Job: hold a drone's rotor motor on the end of a round arm tube. Datum: where rotor axis and tube axis cross; x outward along the tube, z up the rotor axis.

- Tube: carbon, 60 mm outside, ending at x = 38, with a 5.2 mm hole at x = −25 on the −y side that sets the mount's angle.
- Motor: foot at z = 54, four M6 screws on a 76 mm circle at 45°, a 54 mm pilot 2.5 mm deep. Its 31 mm shaft flange turns down to z = 50.
- Spray unit on some arms: hangs from z = −46 by two M5 screws at x = ±9.
- Shroud halves: M4 screws at x = −1, z = 42 on faces y = ±36, and at x = 5, z = −41 on y = ±30.
- A neighbouring sleeve ends at x = −64.
- Thrust up to 650 N, torque 40 N·m.
- Must come off for repair. 8,000 a year.

Tube seat, motor table and lower foot all keep the same section along the tube, so I extrude the mount in 6061-T6 and saw it to 76 mm. An extrusion die costs far less than a casting die, and the wrought metal holds threads well.

The seat is 60.1 mm with a ring about 3.5 mm thick, which thins to 2.6 mm under the table's hollow. An extruded bore this wide can be half a millimetre out, too much for a clearance of 0.1 mm, so the die leaves about 1 mm of stock on the seat's wall, and the seat is bored to size before it is slit. A 2 mm slit on one side and two M5 screws close it on the carbon, so it can be taken off again. A third M5 screw enters the tube's side hole and fixes the angle, which friction alone would not guarantee.

Above the tube, the table is 72 mm wide and hollow beneath, with solid metal left where the M6 threads go. A 54.06 mm recess, 3 mm deep, centres the motor. Inside it, a 38 mm well opens into the hollow below, so that the shaft flange turns free.

Legs below carry the spray unit and the shroud's lower screws. All cross holes are drilled and tapped afterwards.

CAD program (CadQuery, mm):

```python
"""Motor mount."""

import math
import cadquery as cq

BOTH = (1, -1)


def polar(r, degrees):
    return r * math.cos(math.radians(degrees)), r * math.sin(math.radians(degrees))


def ring_of(r, count, first=0):
    return [polar(r, first + 360 * k / count) for k in range(count)]


TUBE_D = 60
TUBE_SEAT = TUBE_D + 0.1
MOUNT_FROM, MOUNT_TO, MOUNT_TOP, MOUNT_FOOT, MOUNT_HALF = -40, 36, 54, -46, 36
MOTOR_BOLT_R = 38
MOTOR_BOLTS = ring_of(MOTOR_BOLT_R, 4, 45)
PINCH_BOLTS, PINCH_Y, PINCH_FOOT, KEY_SCREW_X = (-28, 8), 39, -10, -25
STALK_BOLT = 9
BASE_PILOT_D = 54
SHROUD_SCREWS = [(-1, 42, MOUNT_HALF), (5, -41, 30)]
PITCH = {4: 0.7, 5: 0.8, 6: 1}
CLEAR = {5: 5.5}


def mirrored(half):
    """A closed outline from its half on the +u side."""
    return [*half, *((-p[0], *p[1:]) for p in reversed(half) if p[0])]


def prism(points):
    """Extrudes an outline through (y, z) or (y, z, corner radius) over the mount's length."""
    body = (
        cq.Workplane("YZ", origin=(MOUNT_FROM, 0, 0))
        .polyline([p[:2] for p in points])
        .close()
        .extrude(MOUNT_TO - MOUNT_FROM)
    )
    for radius in sorted({p[2] for p in points if len(p) > 2}):
        corners = [p[:2] for p in points if len(p) > 2 and p[2] == radius]
        body = (
            body.edges("|X")
            .filter(lambda e: any(math.hypot(e.Center().y - y, e.Center().z - z) < 0.01 for y, z in corners))
            .fillet(radius)
        )
    return body


def box(y0, y1, z0, z1, *r):
    return prism([(y0, z0, *r), (y1, z0, *r), (y1, z1, *r), (y0, z1, *r)])


def cylinder(d):
    return cq.Workplane("YZ", origin=(MOUNT_FROM, 0, 0)).circle(d / 2).extrude(MOUNT_TO - MOUNT_FROM)


def bore(at, way, mouth, r, depth):
    """A drilled hole's tool; it ends in the drill's point."""
    section = [(0, 0), *mouth, (r, depth), (0, depth + r / math.tan(math.radians(59)))]
    tool = cq.Workplane("XZ").polyline(section).close().revolve(360, (0, 0, 0), (0, 1, 0))
    return tool.val().moved(cq.Plane(origin=at, normal=way).location)


def hole(at, way, d, depth):
    return bore(at, way, [(d / 2, 0)], d / 2, depth)


def tapped(at, way, size, thread):
    pitch = PITCH[size]
    r = round(size - pitch, 2) / 2
    return bore(at, way, [(size / 2, 0), (size / 2, thread), (r, thread)], r, thread + 2 * pitch)


MOUNT_HOLES = [
    *(tapped((x, y, MOUNT_TOP), (0, 0, -1), 6, 13) for x, y in MOTOR_BOLTS),
    *(hole((x, PINCH_Y, PINCH_FOOT), (0, 0, 1), CLEAR[5], -PINCH_FOOT - 0.8) for x in PINCH_BOLTS),
    *(tapped((x, PINCH_Y, 1), (0, 0, 1), 5, 12) for x in PINCH_BOLTS),
    *(tapped((x, side * y, z), (0, -side, 0), 4, 8) for x, z, y in SHROUD_SCREWS for side in BOTH),
    *(tapped((side * STALK_BOLT, 0, MOUNT_FOOT), (0, 0, 1), 5, 11) for side in BOTH),
    tapped((KEY_SCREW_X, -38, 0), (0, 1, 0), 5, 10),
]
MOUNT_WELL, MOUNT_RECESS, SLIT = (38, 7), (BASE_PILOT_D + 0.06, 3), 2


def make_motor_mount():
    half = [
        (7, MOUNT_FOOT, 1), (7, -31), (17, -27), (24, -38),
        (24, MOUNT_FOOT + 0.5, 1), (30, MOUNT_FOOT + 0.5, 1), (30, -36.5, 1),
        (26.5, -35), (20.5, -24), (22, 5), (30, 5), (30, 37, 1),
        (MOUNT_HALF, 37, 1), (MOUNT_HALF, MOUNT_TOP, 1),
    ]
    window = [(0, 33.5), (13, 31), (26, 21.5, 1), (26, 41, 1), (21, 41, 1), (21, 48, 2)]
    body = (
        prism(mirrored(half))
        .union(cylinder(TUBE_D + 7))
        .union(box(25, PINCH_Y + 5.5, PINCH_FOOT, 10, 1))
        .union(box(-38, -25, -6, 6, 1))
        .cut(cylinder(TUBE_SEAT))
        .cut(prism(mirrored(window)))
        .cut(box(20, 60, -SLIT / 2, SLIT / 2))  # slit of the clamp
    )
    top = cq.Workplane("XY", origin=(0, 0, MOUNT_TOP))
    for d, depth in (
        MOUNT_RECESS,  # for the base's pilot
        MOUNT_WELL,  # for the shaft's flange
    ):
        body = body.cut(top.circle(d / 2).extrude(-depth))
    for tool in MOUNT_HOLES:
        body = body.cut(cq.Workplane(obj=tool))
    return body


result = make_motor_mount()
```
